This body holds a ball bearing on an outdoor machine frame and lets it swivel 1.5° any way; the bearing's outer ring is a 47 mm sphere cut 17 mm wide round a 29 x 31 mm inner ring, and worn bearings are exchanged in the field. From the shaft centre in the ball plane, the frame lies 30.2 mm below, with M10 bolts at 95 mm centres in 13 x 18 mm slots (ISO 3228); a 1/8 inch hexagon key comes in radially 13.8 mm in front, and a 1/4-28 taper nipple with 4 mm of thread must feed a 1.3 mm wide groove in the ring, 3.8 mm in front. Loads are 5 kN down, 2.5 kN up and 1 kN along the shaft, the footprint is limited to 140 x 45 mm, and we need 100,000 a year from a foundry that sets one core per mould.

The ring must swivel, stay in and still come out, so the body is one piece with a spherical seat, 0.01 mm tight on the ring. Slots at the back of the seat, 20 mm high and 49 mm across, let the ring enter edgewise and swing square.

Grey iron, sand cast round one core, suits the shape and the volume. Draft is 1.5°. Only the soles, port, seat and a small centre mark in each end are machined, and the base is relieved 2 mm between the soles to keep milling short. That leaves 4.7 mm of iron under the seat in the ball plane and under 3 mm at the mouth's edges, thin spots to test.

The body narrows to 21 mm at the crown, so the key passes the face by about 1.3 mm when its screw points straight up. Level with the shaft the face is up to 0.5 mm in the key's way, so the shaft is turned to bring the screw up first. A scoop in each flank makes room for the bolt's washer. The port is tapped 4.9 mm deep for the nipple's 4 mm, and only the drill's point breaks into a 2 mm wide groove round the seat. That groove still meets the ring's groove at 1.5°.

The model, in CadQuery:

```python
"""Housing: soles on z = 0, shaft along y at z = HEIGHT, ball plane on y = 0, front towards -y."""

import math
import cadquery as cq

HEIGHT = 30.2  # shaft centre, ISO 3228
BASE_L, BASE_W, BASE_T, BASE_CORNER = 127, 38, 11, 2.5
BOLT_CENTRES, SLOT_L, SLOT_W = 95, 18, 13  # for M10 or 3/8 inch bolts, ISO 3228
RELIEF, RELIEF_SLOPE, RELIEF_R, SOLE_X = 2, 60, 3.5, 26  # between the soles; the mould parts at this height
WAIST_W = 31
PAD_TOP, PAD_L, PAD_W, PAD_CORNER, PAD_SLOPE = 12, 28, 29, 13, 20
CROWN_TOP, CROWN_R, SHOULDER_Z, SHOULDER_R = HEIGHT + 30.5, 34, 41, 10
BODY_L, BODY_W = 76, 30  # where the body stands on the base
SHOULDER_W, CROWN_W = 23, 21  # slimmed above the shaft, so that the hexagon key passes the face there
SCOOP_X, SCOOP_W, SCOOP_CORNER = 30.5, 21, 8
MOUTH_R, MOUTH_FLARE, MOUTH_CORNER, SEAT_W, SEAT_BORE = 24.2, 10, 0.8, 16, 44.4
LOADING_W, LOADING_R = 20, 24.5  # slots at the back, left and right of the seat
SEAT_GROOVE_W, SEAT_GROOVE_D = 2, 48  # grease groove
GREASE_Z = 3.8  # nipple and grooves lie this far in front of the balls
PORT_DRILL, PORT_DEEP, PORT_THREAD_L = 5.5, 6.3, 4.9  # only the drill's point opens into the grease groove
DIMPLE_D, DIMPLE_Z, DIMPLE_DEEP = 2, 4.5, 0.2
DRAFT, EDGE_R, BODY_EDGE_R, ROOT_R = 1.5, 1.5, 2, 2.5
SPHERE_D = 47
SEAT_D = SPHERE_D - 0.01  # rings are matched to seats for 5 to 18 N m of swivel torque
THREAD_D = 6.35
POINT_ANGLE = 118  # of drills


def tan(degrees):
    return math.tan(math.radians(degrees))


def mouth_radius(y):
    return MOUTH_R + (abs(y) - SEAT_W / 2) * tan(MOUTH_FLARE)


def rounded(length, width, corner, spacing=0):
    """A rectangle with round corners, or a pair of them, left and right."""
    centres = [(-spacing / 2, 0), (spacing / 2, 0)] if spacing else [(0, 0)]
    return cq.Sketch().push(centres).rect(length, width).reset().vertices().fillet(corner).reset()


def drilling(diameter, depth):
    """A blind hole down from z = 0, with the drill's point."""
    tip = depth + diameter / 2 / tan(POINT_ANGLE / 2)
    return (
        cq.Workplane("XZ")
        .polyline([(0, 0), (diameter / 2, 0), (diameter / 2, -depth), (0, -tip)])
        .close()
        .revolve(360, (0, 0, 0), (0, 1, 0))
    )


def make_casting(stock=0):
    """The housing before its seat is cut, with that much metal left under the soles.

    The web that still closes the bore here is not cast: the foundry's core runs through it.
    """
    shoulder_x = math.sqrt(CROWN_R**2 - (SHOULDER_Z - CROWN_TOP + CROWN_R) ** 2)
    waist_deep = (BASE_W - WAIST_W) / 2
    waist_r = (SOLE_X**2 + waist_deep**2) / (2 * waist_deep)

    # Body: crown and flanks, narrowing upward
    flanks = (
        cq.Workplane("YZ")
        .moveTo(BODY_W / 2, BASE_T)
        .threePointArc((SHOULDER_W / 2, SHOULDER_Z), (CROWN_W / 2, CROWN_TOP + 1))
        .lineTo(-CROWN_W / 2, CROWN_TOP + 1)
        .threePointArc((-SHOULDER_W / 2, SHOULDER_Z), (-BODY_W / 2, BASE_T))
        .close()
        .extrude(BASE_L / 2, both=True)
    )
    casting = (
        cq.Workplane("XZ")
        .moveTo(-shoulder_x, SHOULDER_Z)
        .lineTo(-BODY_L / 2, BASE_T)
        .lineTo(BODY_L / 2, BASE_T)
        .lineTo(shoulder_x, SHOULDER_Z)
        .threePointArc((0, CROWN_TOP), (-shoulder_x, SHOULDER_Z))
        .close()
        .extrude(BASE_W / 2, both=True)
        .edges("|Y")
        .edges(">Z")
        .fillet(SHOULDER_R)
        .intersect(flanks)
    )
    casting = (
        casting.faces("<Y or >Y")
        .edges()
        .filter(lambda e: e.Center().z > PAD_TOP)
        .fillet(BODY_EDGE_R)
    )

    # A scoop in each flank clears the bolt's washer
    scoops = (
        cq.Workplane("XY", origin=(0, 0, BASE_T))
        .placeSketch(rounded(BASE_W, SCOOP_W, SCOOP_CORNER, 2 * SCOOP_X + BASE_W))
        .extrude(CROWN_TOP, taper=-DRAFT)
    )
    casting = casting.cut(scoops)
    walls = casting.faces().filter(
        lambda f: abs(f.Center().x) > SCOOP_X - 2
        and abs(f.Center().y) < SCOOP_CORNER
        and f.Center().z < SHOULDER_Z - 5
    )
    casting = (
        walls.edges()
        .filter(lambda e: e.Center().z > PAD_TOP)
        .filter(lambda e: abs(e.Center().x) > SCOOP_X + 1 or e.Center().z > SHOULDER_Z - 5)
        .fillet(EDGE_R)
    )

    # Base, waisted between the feet
    base = (
        cq.Workplane("XY", origin=(0, 0, RELIEF))
        .placeSketch(rounded(BASE_L, BASE_W, BASE_CORNER))
        .extrude(BASE_T - RELIEF, taper=DRAFT)
    )
    casting = casting.union(base)
    root = casting.faces("|Z").faces(">Z").val().innerWires()[0]
    casting = casting.newObject(root.Edges()).fillet(ROOT_R)
    waist_h = BASE_T + ROOT_R
    waist = cq.Workplane(
        obj=cq.Solid.makeCone(
            waist_r,
            waist_r + waist_h * tan(DRAFT),
            waist_h,
            cq.Vector(0, WAIST_W / 2 + waist_r, RELIEF),
            cq.Vector(0, 0, 1),
        )
    )
    casting = casting.cut(waist).cut(waist.mirror("XZ"))
    casting = (
        casting.faces()
        .filter(lambda f: RELIEF + 1 < f.Center().z < BASE_T - 1)
        .edges()
        .filter(lambda e: e.Center().z > BASE_T - 0.1)
        .fillet(EDGE_R)
    )

    # Soles, rounded into the relief
    soles = (
        cq.Workplane("XY", origin=(0, 0, RELIEF))
        .placeSketch(rounded(BASE_L, BASE_W, BASE_CORNER))
        .extrude(RELIEF + stock, taper=DRAFT)
        .cut(waist)
        .cut(waist.mirror("XZ"))
        .cut(cq.Workplane("XY").box(2 * SOLE_X - 2 * RELIEF, BASE_W, 2 * BASE_T))
        .mirror("XY", (0, 0, RELIEF))
    )
    relief_x = SOLE_X + BASE_T / tan(RELIEF_SLOPE)
    relief = (
        cq.Workplane("XZ")
        .polyline(
            [
                (-relief_x, RELIEF - BASE_T),
                (relief_x, RELIEF - BASE_T),
                (SOLE_X, RELIEF),
                (-SOLE_X, RELIEF),
            ]
        )
        .close()
        .extrude(BASE_W, both=True)
        .edges("|Y")
        .edges(">Z")
        .fillet(RELIEF_R)
    )
    casting = casting.union(soles).cut(relief)

    # Bolt pads and slots
    pads = (
        cq.Workplane("XY", origin=(0, 0, BASE_T))
        .placeSketch(rounded(PAD_L, PAD_W, PAD_CORNER, BOLT_CENTRES))
        .extrude(PAD_TOP - BASE_T, taper=90 - PAD_SLOPE)
    )
    casting = casting.union(pads)
    for height in (PAD_TOP, -RELIEF - stock):
        widening = 2 * abs(height) * tan(DRAFT)
        slot = (
            cq.Workplane("XY", origin=(BOLT_CENTRES / 2, 0, RELIEF))
            .slot2D(SLOT_L, SLOT_W)
            .workplane(offset=height)
            .slot2D(SLOT_L + widening, SLOT_W + widening)
            .loft(ruled=True)
        )
        casting = casting.cut(slot).cut(slot.mirror("YZ"))

    # A flared mouth on each face
    mouth = (
        cq.Workplane("XY", origin=(0, 0, HEIGHT))
        .polyline(
            [
                (0, SEAT_W / 2),
                (MOUTH_R, SEAT_W / 2),
                (mouth_radius(BASE_W), BASE_W),
                (0, BASE_W),
            ]
        )
        .close()
        .revolve(360, (0, 0, 0), (0, 1, 0))
        .edges("%CIRCLE")
        .edges("<Y")
        .fillet(MOUTH_CORNER)
    )
    casting = casting.cut(mouth).cut(mouth.mirror("XZ"))
    casting = (
        casting.faces("%CONE")
        .filter(lambda f: abs(f.Center().x) < 1)  # the flares and the waist that they run into
        .edges()
        .filter(lambda e: e.geomType() not in ("CIRCLE", "LINE"))
        .fillet(EDGE_R)
    )

    # Loading slots: the insert goes in edgewise from the back
    loading_x = math.sqrt(LOADING_R**2 - (LOADING_W / 2) ** 2)
    loading = (
        cq.Workplane("XZ", origin=(0, 0, HEIGHT))
        .moveTo(-loading_x, -LOADING_W / 2)
        .lineTo(loading_x, -LOADING_W / 2)
        .threePointArc((LOADING_R, 0), (loading_x, LOADING_W / 2))
        .lineTo(-loading_x, LOADING_W / 2)
        .threePointArc((-LOADING_R, 0), (-loading_x, -LOADING_W / 2))
        .close()
        .extrude(-BASE_W / 2)
    )
    return casting.cut(loading)


# spherical seat and its grease groove
seat_x = math.sqrt((SEAT_D / 2) ** 2 - (SEAT_W / 2) ** 2)
seat = (
    cq.Workplane("XY", origin=(0, 0, HEIGHT))
    .moveTo(0, -SEAT_W / 2)
    .lineTo(seat_x, -SEAT_W / 2)
    .threePointArc((SEAT_D / 2, 0), (seat_x, SEAT_W / 2))
    .lineTo(0, SEAT_W / 2)
    .close()
    .revolve(360, (0, 0, 0), (0, 1, 0))
)
bore = cq.Workplane("XZ", origin=(0, 0, HEIGHT)).circle(SEAT_BORE / 2).extrude(SEAT_W / 2, both=True)
groove = (
    cq.Workplane("XZ", origin=(0, -GREASE_Z, HEIGHT))
    .circle(SEAT_GROOVE_D / 2)
    .extrude(SEAT_GROOVE_W / 2, both=True)
)
housing = make_casting().cut(seat).cut(bore).cut(groove)

# nipple port, 1/4-28 taper, drawn and tapped parallel
port = drilling(PORT_DRILL, PORT_DEEP).translate((0, -GREASE_Z, CROWN_TOP))
thread = (
    cq.Workplane("XY", origin=(0, -GREASE_Z, CROWN_TOP))
    .circle(THREAD_D / 2)
    .extrude(PORT_THREAD_L, both=True)
)
housing = housing.cut(port).cut(thread)

# centre marks
dimple = (
    drilling(DIMPLE_D, DIMPLE_DEEP)
    .rotate((0, 0, 0), (0, 1, 0), 90)
    .translate((BASE_L / 2, 0, DIMPLE_Z))
)
housing = housing.cut(dimple).cut(dimple.mirror("YZ"))

result = housing
```
